A robot's gearmotor drives its wheel axle through a floating middle piece, which must pass torque while the two shafts run a few tenths of a millimetre out of line. Measured from the motor half's shoulder, the axle half's shoulder is 10.8 mm away. Each half carries a tenon 7.9 mm wide and 4 mm high across its 36 mm diameter, and the two tenons stand at right angles; the motor half has a 12 mm bore through its middle. The peak torque is 10 N m in both directions at up to 72 rpm, without lubrication, inside a 46 mm bore. We need 40 a year.

The piece slides on both tenons at every turn and gets no grease, so I make it of acetal, which runs dry on steel. It is turned to 36 mm, like its neighbours, and a slot is milled across each face, square to the other.

The disc is 10 mm thick, which leaves 0.4 mm of end play at each shoulder. Both slots are 8 mm wide, 0.1 mm over the tenon: enough to slide, with little backlash. They are 4 mm deep, so their floors lie 2 mm apart in height.

On the motor side each half of the tenon bears from radius 6 to 18 mm and 3.6 mm deep. At 10 N m the force is 10,000/(2 x 12) = 417 N, or about 10 MPa on 43 mm², which is low for acetal. An 8 mm bore runs through the middle.

The model, in CadQuery:

```python
"""Coupling disc. Z = 0 is its face on the motor side, 0.4 mm from the motor half's shoulder; +Z points to the axle half."""

import cadquery as cq

BREAK = 0.4  # lead-in on turned edges
COUPLING_D = 36
DISC_T = 10
TENON_W = 8
TENON_H = 4

disc = (
    cq.Workplane("XY")
    .circle(COUPLING_D / 2)
    .circle(8 / 2)
    .extrude(DISC_T)
    .faces("<Z or >Z")
    .edges()
    .chamfer(BREAK)
)
disc = disc.cut(
    cq.Workplane("XY").box(TENON_W, COUPLING_D, TENON_H, centered=(True, True, False))
)
disc = disc.cut(
    cq.Workplane("XY", origin=(0, 0, DISC_T - TENON_H)).box(
        COUPLING_D, TENON_W, TENON_H, centered=(True, True, False)
    )
)

result = disc
```
